The legs of a robot's floor track are square columns on foot plates. Three of these stiffen the corner at each foot, on three sides of the column.

- The column is a 160 × 160 box with 6 mm walls. It stands in the middle of a 330 × 330 plate, 20 thick, and is already welded round its base.
- The part stands upright on the middle of a column face. Bolt heads on the plate begin 42 mm to either side.
- On one or two of the sides a horizontal tie meets the column 120 mm above the plate. The part may reach up to it.
- If the carriage hits the track's end, each leg takes 9 kN along the track, 490 mm above the plate.
- Three a leg, twelve legs a track and 400 tracks make 43,200 a year.

At 43,200 a year this should be one cheap cut and nothing more: a laser-cut S235 plate, 12 mm thick, painted with the leg after welding.

9 kN at 490 mm bends the foot with 4.4 kNm. Shared by the two gussets that face along the track, about 240 mm between their middles, that is some 18 kN each. On a 65 × 12 mm foot it comes to about 24 MPa.

It runs 75 mm out along the plate, 10 short of the edge, so there is room to weld round its toe. It goes 120 mm up the column, right up to the tie. The inner corner is cut off by 10 mm to pass over the weld at the column's base. Both tips are blunt, 15 mm, because a sharp tip would burn away under the torch.

The part in FreeCAD (millimetres):

```python
"""Foot gusset, drawn lying flat: x runs out along the foot plate from the column's face, y up the column."""

import FreeCAD as App
import Part
from FreeCAD import Vector

GUSSET = 12

points = [(10, 0), (75, 0), (75, 15), (15, 120), (0, 120), (0, 10)]
sketch = Part.Face(Part.makePolygon([Vector(x, y, 0) for x, y in points + points[:1]]))
piece = sketch.extrude(Vector(0, 0, GUSSET))

result = piece
Part.show(result)
```
